This part covers a servo's gear train and slides with it into a dry housing bounded by 9 mm arcs at (±6, 5) and (±1.5, −28), in mm from the output axis. From the housing's floor rearward, it holds the back 3 mm of a 19 mm bearing, whose front 2 mm centres the case in the housing; a 12 mm spacer at 3 to 5.3; a 24.6 mm wheel at 5.4 to 11.4, whose 2.8 mm peg, at 7.7 radius, reaches forward to 3.7 and must stop 140° each way from the top with 510 N; a 2.5 mm pin at (0, −15), ending at 1.6, with a 7.4 mm pinion from 5.1 and a 17.7 mm wheel from 11.9, loaded with 320 N; and a 2 mm pin at (0, −25.8), ending at 7.6, with gears of up to 17.7 mm from 11.5. It meets a frame at 17.8, with 2 mm dowels, standing 3 mm out of it, at (±10.7, −11) and M2 screws at (±10.5, 10.3) and (±9.65, −20.5); 400 a year.

Bearing and pins set the gears' centres, so their seats must come from few set-ups. I mill the case from 6061-T6 in two. The first cuts outline, bearing seat and centre hole; the second is zeroed in that hole and cuts the gear rooms and pin holes.

The outline is 0.15 inside the housing's, so the case does not fight the bearing for location. The rooms are plain circles at two depths: 12.7 radius for the large wheel, 9.2 for the two smaller ones and 4.3 for the pinion.

The pins' holes end on shoulders that trap the pins, and narrower vents run on through the front. The upper pin's hole bears about 40 MPa. The stop is an arc slot, 3.2 wide, whose floor leaves the bearing's shoulder whole.

Screw heads sink into side notches and a step at the bottom. Round the lower screws the walls go down to 0.7, the price of a narrow housing.

CAD program (FreeCAD, mm):

```python
"""Gear case. z = 0 lies on the cavity's floor, and z points to the rear.

Names in _Y are depths behind the housing's front face, which lies 11 in front of that floor.
u runs across and v up, both from the output axis.
"""

import math
import FreeCAD as App
import Part
from FreeCAD import Vector

DRILL_POINT = 140
BREAK = 0.3  # usual chamfers and lead-ins
WIDTH = 40
AXIS_Z = 42
CAVITY_R = 9
CAVITY_CORNERS = [(-1.5, -28), (1.5, -28), (6, 5), (-6, 5)]  # centres of its four round corners
FLOOR_Y = 11
BEARING_D = 19
BEARING_W = 5
BEARING_RELIEF_D = 16.6
BEARING_SEAT_D = BEARING_D - 0.01  # M7, in the gear case and the motor frame
FRONT_BEARING_Y = 9
STAGES = {1: (0.3, 12, 59, 0.4), 2: (0.3, 14, 58, 0.5), 3: (0.4, 11, 43, 0.4), 4: (0.5, 12, 48, 0.4)}
CENTRES = {n: m * (pinion + wheel) / 2 for n, (m, pinion, wheel, _) in STAGES.items()}
UPPER_PIN_V = -CENTRES[4]  # carries the first and the third compound gear
LOWER_PIN_V = UPPER_PIN_V - CENTRES[3]  # carries the second
UPPER_PIN_D = 2.5
LOWER_PIN_D = 2
UPPER_PIN_Y, LOWER_PIN_Y, PIN_END_ROOM = 12.6, 18.6, 0.2  # each is pressed to a shoulder in the frame, and trapped by one in the case
PIN_VENT_L, DOWEL_VENT_L = 2.5, 0.7  # the pilot hole beyond the shoulder
PEG_R = 7.7
PEG_SLOT_W = 3.2
PEG_SWING = 140
CASE_PLAY = 0.15
WEB_Y = FRONT_BEARING_Y + BEARING_W  # the front bearing's shoulder
PEG_FLOOR_Y, WEB_RELIEF_Y = 14.5, 14.6  # the peg's slot leaves that shoulder whole
GEAR_ROOM_Y, WHEEL_ROOM_Y, DECK_Y = 16, 22.4, 28.8
OUTPUT_ROOM_R, PINION_ROOM_R, WHEEL_ROOM_R, WEB_HOLE_R = 12.7, 4.3, 9.2, 6.3
M2_HOLE = 2.2
M2_HEAD_NOTCH = 4.4
CASE_SCREW_Y = 15
CASE_STEP_V, CASE_STEP_Y = -20.5, 17
UPPER_SCREWS = [(s * 10.5, 10.3) for s in (-1, 1)]
LOWER_SCREWS = [(s * 9.65, CASE_STEP_V) for s in (-1, 1)]
DOWELS = [(s * 10.7, -11) for s in (-1, 1)]
DOWEL_D, DOWEL_L, SLIP = 2, 6, 0.02

UP = Vector(0, 0, 1)


def rounded_outline(corners, radius):
    """A face round the corners, which run counterclockwise; two corners make a slot."""
    following = corners[1:] + corners[:1]
    angles = [math.atan2(y2 - y1, x2 - x1) - math.pi / 2 for (x1, y1), (x2, y2) in zip(corners, following)]
    arcs = [
        Part.ArcOfCircle(Part.Circle(Vector(x, y, 0), UP, radius), angles[i - 1], angles[i])
        for i, (x, y) in enumerate(corners)
    ]
    edges = []
    for arc, after in zip(arcs, arcs[1:] + arcs[:1]):
        edges += [arc.toShape(), Part.LineSegment(arc.EndPoint, after.StartPoint).toShape()]
    return Part.Face(Part.Wire(edges))


def cavity_outline(grow=0):
    return rounded_outline(CAVITY_CORNERS, CAVITY_R + grow)


def turned(*profile):
    """A solid of revolution about z from (radius, z) corners."""
    points = [Vector(r, 0, z) for r, z in profile]
    face = Part.Face(Part.makePolygon(points + points[:1]))
    return face.revolve(Vector(0, 0, 0), UP, 360)


def hole(*steps, mouth, point=False):
    """The room of a stepped hole that goes down from z = 0; each step is (diameter, depth)."""
    first, (last_d, last_depth) = steps[0][0] / 2, steps[-1]
    profile, top = [(0, 0), (first + mouth, 0)], mouth
    for d, depth in steps:
        profile += [(d / 2, -top), (d / 2, -depth)]
        top = depth
    return turned(*profile, (0, -last_depth - point * last_d / 2 / math.tan(math.radians(DRILL_POINT / 2))))


def vent_d(pin_d):
    return round(0.8 * pin_d, 1)


def pin_hole(d, depth, vent, mouth):
    """Reamed down to a shoulder, which traps the pin and lies 0.2 beyond its end."""
    return hole((d, depth), (vent_d(d), depth + vent), mouth=mouth, point=True)


def peg_slot():
    start, end = 90 - PEG_SWING, 90 + PEG_SWING
    first, last = [
        Vector(PEG_R * math.cos(math.radians(a)), PEG_R * math.sin(math.radians(a)), 0) for a in (start, end)
    ]
    centre, r = Vector(0, 0, 0), PEG_SLOT_W / 2
    return Part.Face(Part.Wire([
        Part.makeCircle(PEG_R + r, centre, UP, start, end),
        Part.makeCircle(r, last, UP, end, end + 180),
        Part.makeCircle(PEG_R - r, centre, UP, start, end),
        Part.makeCircle(r, first, UP, start + 180, start + 360),
    ]))


def head_notch(u, v):
    """Room for a case screw's head, open away from the output axis."""
    return rounded_outline([(u, v), (1.4 * u, 1.4 * v)], M2_HEAD_NOTCH / 2)


def case_step():
    """The gear case is cut back below its upper pin, round the heads of the lower screws."""
    depth = CASE_STEP_Y - FLOOR_Y
    step = Part.makeBox(WIDTH, AXIS_Z + CASE_STEP_V, depth, Vector(-WIDTH / 2, -AXIS_Z, 0))
    slots = [
        rounded_outline([(u, v), (1.8 * u, v)], M2_HEAD_NOTCH / 2).extrude(Vector(0, 0, depth))
        for u, v in LOWER_SCREWS
    ]
    return step.multiFuse(slots).removeSplitter()


height = DECK_Y - FLOOR_Y
case = cavity_outline(-CASE_PLAY).extrude(Vector(0, 0, height))
case = case.makeChamfer(BREAK, [e for e in case.Edges if e.CenterOfMass.z < 0.01])

for r, v, floor in (
    (OUTPUT_ROOM_R, 0, GEAR_ROOM_Y),
    (PINION_ROOM_R, UPPER_PIN_V, GEAR_ROOM_Y),
    (WHEEL_ROOM_R, UPPER_PIN_V, WHEEL_ROOM_Y),
    (WHEEL_ROOM_R, LOWER_PIN_V, WHEEL_ROOM_Y),
):
    case = case.cut(Part.makeCylinder(r, height, Vector(0, v, floor - FLOOR_Y)))

slot = peg_slot().extrude(Vector(0, 0, GEAR_ROOM_Y - PEG_FLOOR_Y))
case = case.cut(slot.translated(Vector(0, 0, PEG_FLOOR_Y - FLOOR_Y)))
case = case.cut(case_step())
for u, v in UPPER_SCREWS:
    case = case.cut(head_notch(u, v).extrude(Vector(0, 0, CASE_SCREW_Y - FLOOR_Y)))

bearing_hole = hole(
    (BEARING_SEAT_D, WEB_Y - FLOOR_Y),
    (BEARING_RELIEF_D, WEB_RELIEF_Y - FLOOR_Y),
    (2 * WEB_HOLE_R, height),
    mouth=BREAK,
)
case = case.cut(bearing_hole.mirror(Vector(0, 0, 0), UP))

for v, d, floor, end in (
    (UPPER_PIN_V, UPPER_PIN_D, GEAR_ROOM_Y, UPPER_PIN_Y),
    (LOWER_PIN_V, LOWER_PIN_D, WHEEL_ROOM_Y, LOWER_PIN_Y),
):
    pin_room = pin_hole(d + SLIP, floor - end + PIN_END_ROOM, PIN_VENT_L, BREAK)
    case = case.cut(pin_room.translated(Vector(0, v, floor - FLOOR_Y)))

for u, v in UPPER_SCREWS + LOWER_SCREWS:
    case = case.cut(Part.makeCylinder(M2_HOLE / 2, height, Vector(u, v, 0)))

dowel_room = pin_hole(DOWEL_D + SLIP, DOWEL_L / 2 + PIN_END_ROOM, DOWEL_VENT_L, BREAK)
for u, v in DOWELS:
    case = case.cut(dowel_room.translated(Vector(u, v, height)))

result = case.removeSplitter()
Part.show(result)
```
